In the robot's pelvis, two servo cradles rock by a few degrees as the waist tilts. Each has a post at both ends, and each post needs a bearing on the pelvis plate beside it: four a year, all alike.

Measure from the plate's inner face. The plate is 6 mm thick and has a 20.3 mm square hole, centred on the post's axis. The cradle's flank is 22.2 mm away. From it a post of 14 mm diameter sticks out toward the plate and ends 15.9 mm from it. Nothing may stand out beyond the plate's outer face. The pelvis's side wall is 31 mm from the axis.

At stall a drive pushes with 450 N, square to the posts, and half of that lands on each bearing. Movement is slow, with some grease.

At 225 N and a slow rocking motion, a plain plastic hole will do. Over 14 × 6 mm of post the pressure is 2.7 MPa. So this is one printed ABS block that is bearing and bracket at once.

The block is 26 mm square and bridges the gap from plate to cradle, stopping 0.3 mm short of the flank. Its hole is 14.6 mm wide, for 0.3 mm of running play a side, and 7 mm deep. It is blind and ends 1 mm beyond the post.

A 20 mm square tenon fills the plate's hole with 0.15 mm a side for glue. Being square, it can't turn with the cradle, and 0.8 mm chamfers lead it in. The load sits about 19 mm from the plate, so the tenon's root bends with 225 × 19 / 1,333 = 3.2 MPa. That is low enough to print it standing, with the pull across the layers and no supports.

The model, in build123d:

```python
"""Cradle bearing. Carries a waist cradle's post from a pelvis plate.
z = 0 is the cradle's middle, and z points to the plate, whose inner face lies at z = 41.4."""

from build123d import *

RUN = 0.3  # play a side where printed pieces run
PLATE = 6  # frame plates
PEG_CHAMFER = 0.8  # lead-in of pegs and tenons
TORSO_IN = 35  # inner faces of the torso's plates, which turn just inside the pelvis plates
TORSO_OUT = TORSO_IN + PLATE
RIB_IN = 19.5  # half the room for a cradle: the block ends here
RIB_OUT = RIB_IN + PLATE
POST_D = 14  # the cradle's posts
PELVIS_IN = TORSO_OUT + 0.4
PELVIS_OUT = PELVIS_IN + PLATE
ADD = Mode.ADD
CUT = Mode.SUBTRACT
X, Y, Z = Vector(1, 0, 0), Vector(0, 1, 0), Vector(0, 0, 1)
UP = (Align.CENTER, Align.CENTER, Align.MIN)


def frame(origin, z=Z, x=None):
    """A place: its origin, and where its z and x point."""
    z = Vector(z).normalized()
    return Location(Plane(origin, x_dir=x if x is not None else Y if abs(z.X) > 0.9 else X - z * z.X, z_dir=z))


def on(axis, u, v, w):
    """The point (u, v) of a sketch square to the axis, at w along it."""
    return Vector({"X": (w, u, v), "Y": (u, w, v), "Z": (u, v, w)}[axis])


def rods(axis, centres, d, start, end, mode=ADD):
    """Round posts or holes along an axis."""
    with Locations(*[frame(on(axis, u, v, min(start, end)), on(axis, 0, 0, 1)) for u, v in centres]):
        Cylinder(d / 2, abs(end - start), align=UP, mode=mode)


def rod(axis, d, start, end, u=0, v=0, mode=ADD):
    rods(axis, [(u, v)], d, start, end, mode)


def bars(axis, centres, du, dv, start, end, mode=ADD):
    """Square tenons or mortises along an axis."""
    with Locations(*[on(axis, u, v, (start + end) / 2) for u, v in centres]):
        Box(*on(axis, du, dv, abs(end - start)), mode=mode)


def tenons(axis, centres, du, dv, start, end):
    """Square tenons or pegs along an axis, with a lead-in at each end."""
    with BuildPart() as tenon:
        Box(*on(axis, du, dv, abs(end - start)))
        along = getattr(Axis, axis)
        chamfer(tenon.edges() - tenon.edges().filter_by(along), PEG_CHAMFER)
    with Locations(*[on(axis, u, v, (start + end) / 2) for u, v in centres]):
        add(tenon.part)


with BuildPart() as bearing:
    bars("Z", [(0, 0)], 26, 26, RIB_IN, PELVIS_IN)
    tenons("Z", [(0, 0)], 20, 20, PELVIS_IN - 1, PELVIS_OUT)
    rod("Z", POST_D + 2 * RUN, 0, RIB_OUT + 1, mode=CUT)

result = bearing.part
```
